- Closes the front of a gearbox's worm shaft bore and carries the screw that sets the play of its bearings.
- Datum: the front face of the aluminium casting, forward positive.
- Casting: a round nose 62 mm in diameter with a 40 mm bore.
- In the bore a sealed sliding disc stands at -2 mm. It pushes on the bearing and is itself pushed by an M8 × 16 screw on the axis, locked by a thin nut, 13 mm across flats.
- More than 15 mm from the axis nothing may stand further out than +8 mm, because tensioning gear swings past.
- Thrust from the disc: up to 1 kN.
- Mud, rain and knocks. 200 a year.

The adjusting screw needs a firm thread, and little height is allowed outside the middle. A turned disc of C45 gives both.

It is 62 mm across, flush with the nose, and 7 mm thick, 1 mm inside the limit. A spigot of 39.95 mm enters the bore by 1.5 mm and centres the screw on the shaft. It stays 0.5 mm off the sliding disc, so only the screw touches that. The spigot also lengthens the M8 thread to 8.5 mm, slightly more than its diameter.

Four M4 countersunk screws hold the cap and leave its front flat for the gear that passes. They sit 25.5 mm from the axis, midway between the bore and the nose's rim, where the casting has most metal round the threads. The 1 kN puts only 250 N on each. The front edge is rounded by 1 mm.

The model, in CadQuery:

```python
"""Nose cap. z runs backward along the worm shaft's axis; the casting's front face, the brief's datum, is at z = -51."""

import cadquery as cq

RUN = 0.05
CLEAR = {4: 4.5, 5: 5.5, 6: 6.6, 8: 8.4, 10: 11}
SUNK_HEAD = 2.24  # ISO 10642: head over thread diameter
TAPER = {"30202": (15, 35, 11.75, 11, 10), "30203": (17, 40, 13.25, 12, 11), "30204": (20, 47, 15.25, 14, 12),
         "32005": (25, 47, 15, 15, 11.5), "32006": (30, 55, 17, 17, 13)}  # bore, outside, width in all, of cone, of cup
NOSE_U = -51
NOSE_R = 31
CAP_T = 7
CAP_SCREW_R = 25.5

front = NOSE_U - CAP_T
back = NOSE_U + 1.5
spigot_r = (TAPER["30203"][1] - RUN) / 2
edge = 0.3
blend = 1

cap = (
    cq.Workplane("XZ")
    .moveTo(0, front)
    .lineTo(NOSE_R - blend, front)
    .tangentArcPoint((NOSE_R, front + blend), relative=False)
    .lineTo(NOSE_R, NOSE_U - edge)
    .lineTo(NOSE_R - edge, NOSE_U)
    .lineTo(spigot_r, NOSE_U)
    .lineTo(spigot_r, back - edge)
    .lineTo(spigot_r - edge, back)
    .lineTo(0, back)
    .close()
    .revolve(360, (0, 0), (0, 1))
    .faces("<Z")
    .workplane(origin=(0, 0, front))
    .hole(8)
    .polarArray(CAP_SCREW_R, 45, 360, 4)
    .cskHole(CLEAR[4], SUNK_HEAD * 4, 90)
)

result = cap
```
